- Closes the rear of a mains hand tool and carries its speed control and cord.
- Datum: the seam, z = 0, rearward positive.
- Housing: a lip 45.9 mm across and 3 mm high; body 49 mm across. Dowels of 4.6 mm at y = ±15 end at z = 7, with pilot holes for 2.9 mm tapping screws.
- Circuit board: lies loose on the dowels, rear face at z = 6. It must be held down.
- Potentiometer on the axis: body 17 mm wide and 8.5 mm deep, M10 bush 5 mm long, 2 mm peg at y = 7.4.
- Cord: 6.5 mm, at x = 15.5. Its rubber sleeve has a 9.5 mm neck, 2.2 mm long. A clamp at z = 20 is drawn outward by two 2.2 mm screws, 12.4 mm apart.
- The motor's cooling air leaves here, yet a straight wire must not reach live parts.
- 5,000 a year.

Two screws have to close the joint and hold the board at once. The cap therefore has two wells that fit over the dowels and press on the board at z = 6. The rim stands 0.3 mm clear of the seam, so the screws always clamp the board first.

Flame-retardant ABS, injection moulded, suits a cover over live parts. Walls and floor are nominally 2.2 mm, which also matches the sleeve's neck.

- Three air slots, 2.8 mm wide, end in a trough 4 mm deep. It opens only toward the cap's side wall, so a straight wire stops at its floor. The thinnest may slip past the floor's outer edge, so this must be tested with a probe.
- A saddle 4 mm wide backs the cord. The clamp's screws pass through a ridge 1 mm high beside it, from outside. Their holes lie across the pull, so they take a slide.
- The potentiometer gets a 10.2 mm hole and one for its peg, which stops it turning.

The part in CadQuery (millimetres):

```python
"""Rear cap. z = 0 is the seam."""

from math import asin, cos, degrees, radians, sin, tan
import cadquery as cq

DRAFT = 0.6
WALL, ROOT = 2.2, 0.6
BAND_R = 25.7
SEAM = 97
PAD_W, PAD_H = 31, 1
LIP_R = 22.95
LIP_H = 3
POST_CIRCLE = 15
DOWEL_D = 4.6
DOWEL_L = 2.6
CAP_R, CAP_L, CAP_EDGE = 24.3, 29, 1.5
CAP_FLOOR = CAP_L - WALL
SEAM_GAP = 0.3  # the rim stands clear, so that the cap's screws always clamp the board
WELL_D, WELL_BORE, WELL_FLOOR = 9.2, 6.2, 3
OUTLET_R, OUTLET_W, OUTLET_ARC, OUTLET_PITCH, TROUGH_DEPTH, TROUGH_WALL = 18, 2.8, 32, 38, 4, 1.3
CORD_D, CORD_X = 6.5, 15.5
CLAMP_Z, CLAMP_PITCH, CLAMP_SEAT, SADDLE_W = 20, 12.4, 23.2, 4
CLAMP_W = 5.2
SADDLE_X = CORD_X + CORD_D / 2
SLEEVE_NECK = 9.5
POT_BUSH = 10
POT_PEG = (0, 7.4)
BOARD_T = 1.6
BOARD_HOLE = DOWEL_D + 0.2
BOARD_BACK = SEAM + 6


def lean(length, angle=DRAFT):
    return length * tan(radians(angle))


def polar(r, angle):
    return r * cos(radians(angle)), r * sin(radians(angle))


def turned(points):
    """A solid of revolution about Z from (radius, z) corners."""
    return cq.Workplane("XZ").polyline(points).close().revolve(360, (0, 0, 0), (0, 1, 0))


def peg(d, start, end, angle=DRAFT):
    """A drafted round along Z, d across at start, narrowing toward end."""
    return turned([(0, start), (d / 2, start), (d / 2 - lean(abs(end - start), angle), end), (0, end)])


def placed(points, body):
    """A copy of the body at each of the workplane's points."""
    return points.eachpoint(lambda loc: body.val().moved(loc), True)


def pad(profile, length):
    """The low ridge on the cord's side, +X: a strip of the turned profile."""
    half, top = PAD_W / 2, PAD_W / 2 - lean(length)
    return (
        cq.Workplane("YZ")
        .polyline([(-half, 0), (half, 0), (top, length), (-top, length)])
        .close()
        .extrude(2 * BAND_R)
        .intersect(turned(profile).rotate((0, 0, 0), (0, 0, 1), 180))
    )


def sector(plane, inner_r, outer_r, arc, inset=0):
    """The outline of a piece of a ring, about -X, drawn in by inset on all sides."""
    inner, outer = inner_r + inset, outer_r - inset
    a = arc / 2 - degrees(asin(inset / inner))
    b = arc / 2 - degrees(asin(inset / outer))
    return (
        plane.moveTo(*polar(inner, 180 - a))
        .threePointArc(polar(inner, 180), polar(inner, 180 + a))
        .lineTo(*polar(outer, 180 + b))
        .threePointArc(polar(outer, 180), polar(outer, 180 - b))
        .close()
    )


def drafted_sector(inner_r, outer_r, arc, top, depth, angle=DRAFT):
    """A piece of a ring that narrows downward from z = top."""
    upper = sector(cq.Workplane("XY", origin=(0, 0, top)), inner_r, outer_r, arc)
    lower = sector(cq.Workplane("XY", origin=(0, 0, top - depth)), inner_r, outer_r, arc, lean(depth, angle))
    return cq.Workplane(obj=cq.Solid.makeLoft([upper.val(), lower.val()]))


def cap_room():
    inner_r, socket_r = CAP_R - WALL, LIP_R + 0.12
    room = turned([(0, 0), (socket_r, 0), (socket_r - lean(LIP_H), LIP_H + 0.3), (inner_r, LIP_H + 0.3),
                   (inner_r - lean(CAP_FLOOR - LIP_H), CAP_FLOOR), (0, CAP_FLOOR)])
    return room.faces(">Z").edges().fillet(ROOT)


def air_outlets():
    """Three slots that end in a trough, which is open only toward the cap's wall, outside the board's copper"""
    outlet = drafted_sector(OUTLET_R, OUTLET_R + OUTLET_W, OUTLET_ARC, CAP_L, WALL + TROUGH_DEPTH, 3)
    return [outlet.rotate((0, 0, 0), (0, 0, 1), k * OUTLET_PITCH) for k in (-1, 0, 1)]


def clamp_holes(reach=4):
    """Sunk holes through the ridge for the cord clamp's screws"""
    hole = peg(4.6, 0, reach, -DRAFT).union(peg(2.5, 0, SADDLE_X - CLAMP_SEAT))
    return placed(cq.Workplane("YZ", origin=(CLAMP_SEAT, 0, CLAMP_Z)).rarray(CLAMP_PITCH, 1, 2, 1), hole)


end_r, well_z = CAP_R - lean(CAP_L), BOARD_BACK - SEAM
cap = (
    turned([(0, SEAM_GAP), (CAP_R, SEAM_GAP), (end_r, CAP_L), (0, CAP_L)])
    .faces(">Z").edges().fillet(CAP_EDGE)
    .union(pad([(0, SEAM_GAP), (CAP_R + PAD_H, SEAM_GAP), (end_r + PAD_H, CAP_L), (0, CAP_L)], CAP_L))
    .cut(cap_room())
)

# screw wells, which take the posts' dowels and press the board on the posts
posts = cq.Workplane("XY").pushPoints([(0, POST_CIRCLE), (0, -POST_CIRCLE)])
cap = (
    cap.union(placed(posts, peg(WELL_D + 2 * lean(CAP_FLOOR), CAP_FLOOR, well_z)))
    .cut(placed(posts, peg(WELL_BORE + 2 * lean(CAP_FLOOR), CAP_L, well_z + WELL_FLOOR)))
    .cut(placed(posts, peg(BOARD_HOLE, well_z, well_z + DOWEL_L - BOARD_T + 0.2)))
    .cut(posts.circle(3.2 / 2).extrude(CAP_L))
)

# the cord runs straight in along this saddle
saddle_l, saddle_h = CLAMP_SEAT - SADDLE_X, CAP_FLOOR - CLAMP_Z + CLAMP_W
saddle = (
    cq.Workplane("XY", origin=((SADDLE_X + CLAMP_SEAT) / 2, 0, CAP_FLOOR))
    .rect(saddle_l, SADDLE_W)
    .workplane(offset=-saddle_h)
    .rect(saddle_l - 2 * lean(saddle_h), SADDLE_W - 2 * lean(saddle_h))
    .loft()
)
cap = cap.union(saddle).cut(clamp_holes())

# trough under the air outlets
cap = cap.union(drafted_sector(OUTLET_R - TROUGH_WALL, OUTLET_R + OUTLET_W - 0.4, 3 * OUTLET_PITCH + 3,
                               CAP_FLOOR, TROUGH_DEPTH + TROUGH_WALL))
for outlet in air_outlets():
    cap = cap.cut(outlet)

# holes for the sleeve and the potentiometer's bush and peg
floor = cq.Workplane("XY", origin=(0, 0, CAP_FLOOR))
cap = (
    cap.cut(floor.circle(POT_BUSH / 2 + 0.1).extrude(WALL))
    .cut(floor.pushPoints([POT_PEG]).circle(1.1).extrude(WALL))
    .cut(floor.pushPoints([(CORD_X, 0)]).circle(SLEEVE_NECK / 2).extrude(WALL))
)

result = cap
```
